This piece closes a robot's column and carries the shoulder reducer. Datum: shoulder axis, z = 0 at the column's end, y rearwards, mm.

- Column outside: R71 with a front flat at y = -68, then flanks x = ±60 back to y = 165; inside, the front is R67 with a flat at y = -64. M6 threads at (±36, -51), (±51.5, 50), (±52, 154), in ports of R6.5. Dowels 4 mm thick stand 4 high at (±54, 100).
- Reducer from below: 86 housing passes upwards, 107 flange seats at z = -10, eight M5 on 96, first at 22.5°.
- Cables, 31 across, at (0, 130); their fitting's flange takes M4 at (±30, 134), (±20, 151).
- The arm sweeps past at z = 9. Its 26 mm buffer, on 90 radius, strikes the flank at 126° with up to 18 kN.
- A 5 mm wide zeroing key enters from the front at x = -17, down to z = 4.5.
- Torque 137 N m, tilting moment 265 N m.
- Indoors; 500 a year.

The reducer needs deep threads, yet the arm passes only 9 mm above the column. So the thickness goes downwards: 6 mm lies on the column, which leaves 3 mm under the arm, and a 10 mm spigot hangs inside it. Together they give 16 mm round the reducer, enough for blind M5 threads 11 mm deep.

I mill it from 6061-T6 plate. Spigot, reducer seat and 86 mm bore are cut in one set-up, so the seat is square to the bore.

The dowels locate the plate: one hole, and one slot that points at it, so small errors in their spacing don't jam. The spigot has 0.4 mm play. The plate follows the column's outline, which gives the buffer a straight flank at x = ±60.

The M6 screws are countersunk to stay clear of the arm. The cable hole is 34 mm. The keyway is 1.5 mm deep and open at the front.

The model, in OpenSCAD:

```openscad
// Top plate.

$fn = 96;
FINE = 240;  // facets of the large radii
eps = 0.01;

function bolt_circle(d, count, first = 0) =
    [for (k = [0 : count - 1]) d / 2 * [cos(first + 360 * k / count), sin(first + 360 * k / count)]];
function both_sides(points) = [for (p = points, side = [1, -1]) [side * p[0], p[1]]];
function shifted(points, by) = [for (p = points) p + by];

PITCH_5 = 0.8;
CLEAR_6 = 6.6;
SUNK_HEAD = 2.24;  // ISO 10642 head, times the thread
FIT = 0.04;  // play of a dowel across its slot
LEAD_IN = 0.5;
ZERO_KEY = [5, 1.5];
ZERO_KEY_X = -17;
ZERO_KEY_Y = -55;
ZERO_KEY_RUN = 40;
COLUMN_R = 71;
COLUMN_FLAT = -68;
COLUMN_W = 120;
COLUMN_BACK = 165;
COLUMN_WALL = 4;
PORT_R = 6.5;
COLUMN_BOLTS = both_sides([[36, -51], [51.5, 50], [52, 154]]);
DOWEL_D = 4;
DOWELS = both_sides([[54, 100]]);
TOP_T = 6;
TOP_BOSS = 10;
TOP_PLAY = 0.4;
TOP_THREAD = 11;
TOP_DOWEL = 4;
RISER_Y = 130;
CABLE_HOLE = 34;
GEAR_HOUSING = 86;
GEAR_CIRCLE = 96;
RISER_BOLTS = both_sides([[30, 4], [20, 21]]);

// Places on a face that looks up.
module above(points, z) {
    for (p = points) translate([p[0], p[1], z]) children();
}

// Places on a face that looks down.
module below(points, z) {
    for (p = points) translate([p[0], p[1], z]) rotate([0, 180, 0]) children();
}

module drilled(d, depth) {
    translate([0, 0, -depth]) cylinder(d = d, h = depth + eps);
}

// A chamfer at a bore's mouth.
module lead_in(d, size = LEAD_IN) {
    translate([0, 0, -size - eps])
        cylinder(r1 = d / 2 - eps, r2 = d / 2 + size + eps, h = size + 2 * eps);
}

// A blind thread, with its core hole some pitches deeper.
module tapped(size, pitch, depth, run_out = 3) {
    drilled(size, depth);
    drilled(size - pitch, depth + run_out * pitch);
}

module countersunk(size, clear, through) {
    drilled(clear, through);
    lead_in(size, (SUNK_HEAD - 1) * size / 2);
}

// A slot between two centres.
module slot(width, from, to) {
    hull() for (p = [from, to]) translate(p) circle(d = width);
}

// Everything in front of a flat.
module front_of(y) {
    translate([-COLUMN_W / 2, y - COLUMN_R]) square([COLUMN_W, COLUMN_R]);
}

// Round front with a flat, straight flanks.
module column_outline() {
    difference() {
        union() {
            circle(COLUMN_R, $fn = FINE);
            translate([-COLUMN_W / 2, 0]) square([COLUMN_W, COLUMN_BACK]);
        }
        front_of(COLUMN_FLAT);
    }
}

module ports(indices) {
    for (i = indices) translate(COLUMN_BOLTS[i]) circle(PORT_R + TOP_PLAY);
}

// The spigot that enters the column, clocked by its screw ports.
module top_boss() {
    difference() {
        offset(r = 1.5) offset(delta = -1.5) difference() {
            circle(COLUMN_R - COLUMN_WALL - TOP_PLAY, $fn = FINE);
            ports([0, 1]);
        }
        ports([2, 3]);
        front_of(COLUMN_FLAT + COLUMN_WALL + TOP_PLAY);
    }
}

// Cut in the top plate and under the inner arm; a key slides into both when J1 stands at zero.
module zero_keyway() {
    slot(ZERO_KEY[0], [ZERO_KEY_X, ZERO_KEY_Y - ZERO_KEY_RUN], [ZERO_KEY_X, ZERO_KEY_Y]);
}

difference() {
    union() {
        linear_extrude(TOP_T) column_outline();
        translate([0, 0, -TOP_BOSS]) linear_extrude(TOP_BOSS + eps) top_boss();
    }
    above([[0, 0]], TOP_T) drilled(GEAR_HOUSING, TOP_T + TOP_BOSS + eps, $fn = FINE);
    below([[0, 0]], -TOP_BOSS) lead_in(GEAR_HOUSING, $fn = FINE);
    above([[0, RISER_Y]], TOP_T) drilled(CABLE_HOLE, TOP_T + eps);
    below(bolt_circle(GEAR_CIRCLE, 8, 22.5), -TOP_BOSS) tapped(5, PITCH_5, TOP_THREAD);
    above(COLUMN_BOLTS, TOP_T) countersunk(6, CLEAR_6, TOP_T + eps);
    above(shifted(RISER_BOLTS, [0, RISER_Y]), TOP_T) drilled(4, TOP_T + eps);
    below([DOWELS[1]], 0) drilled(DOWEL_D, TOP_T + eps);
    // The second dowel's slot, which points at the first.
    translate([0, 0, -eps]) linear_extrude(TOP_DOWEL + 0.5 + eps)
        slot(DOWEL_D + FIT, DOWELS[0] - [1, 0], DOWELS[0] + [1, 0]);
    translate([0, 0, TOP_T - ZERO_KEY[1]]) linear_extrude(ZERO_KEY[1] + eps) zero_keyway();
}
```
